Two limit switches on one axis of a microscope stage need a common carrier that lets each be set along the travel. It is screwed to the flat undersides of two blocks, into M2 threads 96.5 mm apart. Taking the first thread as datum and x toward the second, the switches' middles lie at x 20.5 and 81.5, and each must move 8 mm toward the other and 0.5 mm away. Each switch has a 3 mm peg and an M3 screw, 13 mm apart on a line 9.1 mm to the side of the threads. An adhesive wire clip with a base 12 mm long goes on the same side at x 2. A moving drive part passes 1 mm above the mounting plane, and a cover's floor lies 4.5 mm below it. Three hundred are needed a year.

A flat strip does it: 1.5 mm of 5052-H32 sheet, 104.5 x 17 mm, laser-cut and anodised. It hangs below the mounting plane, so the moving part above stays clear, and it leaves 3 mm to the cover's floor for the switch screws' heads.

Each switch gets one slot for both its peg and its screw. The two take up 13 + 3 = 16 mm, and 8.5 mm of adjustment makes the slot 24.5 mm long. At 3.2 mm wide it guides both the 3 mm peg and the screw's shank, so a switch stays straight while it is moved. The slots are shifted 3.75 mm toward each other from the switches' middles, because nearly all the adjustment is inward.

The first slot starts 12 mm from the first screw hole, which leaves room for the wire clip. The two screw holes are drilled and countersunk for M2 heads after cutting.

The model, in FreeCAD:

```python
"""Y switch plate. The first screw hole, the brief's datum, is at x = 24, y = -9.5, with the switches toward -y; the underside is at z = 0 and the mounting plane at z = 1.5."""

import FreeCAD as App
import Part
from FreeCAD import Vector

Y_TRAVEL = 50
Y_NUT = 75
Y_TAIL = 117
TAIL_LENGTH = 7
SWITCH_FACE = 15.3
SWITCH_HOLE_SPAN = 13
SWITCH_HOLE_IN = 3.3
PEG = 3
TRIP_OFF = 5.5
SWITCH_PLATE, SLOT_WIDTH = 1.5, 3.2
SET_INWARD, SET_OUTWARD = 8, 0.5  # set right out, a switch still opens 1 mm before the hard stop
SLOT_LENGTH, SLOT_INWARD = SWITCH_HOLE_SPAN + PEG + SET_INWARD + SET_OUTWARD, (SET_INWARD - SET_OUTWARD) / 2
PLATE_SCREW_SIDE, PLATE_SCREWS = 9.5, (8, 24)
Y_PLATE_INNER, Y_PLATE_OUTER, Y_PLATE_OVER = 6, 23, 4
COUNTERSINK = 3.8
CLEAR = {2: 2.4, 2.5: 2.9, 3: 3.4, 4: 4.5}
SIDES = (-1, 1)


def panel(x0, x1, y0, y1, radius, thickness):
    """A plate between four edges, with rounded corners."""
    box = Part.makeBox(x1 - x0, y1 - y0, thickness, Vector(x0, y0, 0))
    corners = [e for e in box.Edges if e.BoundBox.ZLength > thickness / 2]
    return box.makeFillet(radius, corners)


def slot(x, y, length, width, thickness):
    """A round-ended slot along x, centred at x, y."""
    r = width / 2
    x0, x1 = x - length / 2 + r, x + length / 2 - r
    edges = [
        Part.LineSegment(Vector(x0, y - r, 0), Vector(x1, y - r, 0)).toShape(),
        Part.Arc(Vector(x1, y - r, 0), Vector(x1 + r, y, 0), Vector(x1, y + r, 0)).toShape(),
        Part.LineSegment(Vector(x1, y + r, 0), Vector(x0, y + r, 0)).toShape(),
        Part.Arc(Vector(x0, y + r, 0), Vector(x0 - r, y, 0), Vector(x0, y - r, 0)).toShape(),
    ]
    return Part.Face(Part.Wire(edges)).extrude(Vector(0, 0, thickness))


Y_PLATE_SCREWS = [(x, -PLATE_SCREW_SIDE) for x in (PLATE_SCREWS[1], Y_TAIL + TAIL_LENGTH / 2)]
Y_SWITCHES = [Y_NUT + s * (Y_TRAVEL / 2 + TRIP_OFF) for s in SIDES]

plate = panel(Y_PLATE_SCREWS[0][0] - Y_PLATE_OVER, Y_PLATE_SCREWS[1][0] + Y_PLATE_OVER, -Y_PLATE_OUTER, -Y_PLATE_INNER, 2, SWITCH_PLATE)

for s, x in zip(SIDES, Y_SWITCHES):
    plate = plate.cut(slot(x - s * SLOT_INWARD, -SWITCH_FACE - SWITCH_HOLE_IN, SLOT_LENGTH, SLOT_WIDTH, SWITCH_PLATE))

# screw holes, countersunk at 90 degrees from the underside
hole_radius, sink_radius = CLEAR[2] / 2, COUNTERSINK / 2
for x, y in Y_PLATE_SCREWS:
    plate = plate.cut(Part.makeCylinder(hole_radius, SWITCH_PLATE, Vector(x, y, 0)))
    plate = plate.cut(Part.makeCone(sink_radius, hole_radius, sink_radius - hole_radius, Vector(x, y, 0)))

result = plate
Part.show(result)
```
